- Seal between a motor's terminal box and its flat lid, to IP54. It must survive the lid being taken off for service.
- Datum: centre of the box.
- Box rim: 59 mm square outside, 2.5 mm wide along the sides. Corner bosses reach inward to 17.3 mm from each centre line.
- Four round metal stops, 6.4 mm across, stand on a 45 mm square and hold the lid 1.55 mm above the rim. The lid screws run through them.
- Lid: flat, 60 mm square.
- Leads and a connector pass through the middle.
- Warm motor, dusty air; 4,000 a year.

Dust can enter past the rim or down a screw hole, so the rubber has to surround each screw as well as the box. That gives a square frame with broad corners and a cross-shaped opening.

I cut it from 2 mm silicone sheet on a steel-rule die. The stops hold it at 1.55 mm, a squeeze of 22 %, however hard the screws are turned, so it recovers when the lid comes off.

The outside matches the 59 mm rim. The side bands are 3.2 mm wide, slightly more than the 2.5 mm rim, so a gasket laid a little off centre still covers nearly all of it. Holes of 6.8 mm drop over the 6.4 mm stops and locate the gasket while the lid goes on. At least 3.2 mm of rubber remains round each hole, and the inner corners have 1.5 mm radii against tearing.

The part in CadQuery (millimetres):

```python
"""Lid gasket."""

import cadquery as cq

BOX_W = 59
BOX_CORNER = 3.5
LID_PITCH = 45
GASKET_T = 2
STOP_HOLE_D = 6.8

GASKET_IN, GASKET_NOTCH = BOX_W / 2 - 3.2, (LID_PITCH - STOP_HOLE_D) / 2 - 3.2

opening = (
    cq.Workplane("XY")
    .rect(2 * GASKET_IN, 2 * GASKET_NOTCH)
    .extrude(GASKET_T)
    .union(cq.Workplane("XY").rect(2 * GASKET_NOTCH, 2 * GASKET_IN).extrude(GASKET_T))
    .edges("|Z")
    .fillet(1.5)
)

gasket = (
    cq.Workplane("XY")
    .rect(BOX_W, BOX_W)
    .extrude(GASKET_T)
    .edges("|Z")
    .fillet(BOX_CORNER)
    .faces(">Z")
    .workplane()
    .rarray(LID_PITCH, LID_PITCH, 2, 2)
    .hole(STOP_HOLE_D)
    .cut(opening)
)

result = gasket
```
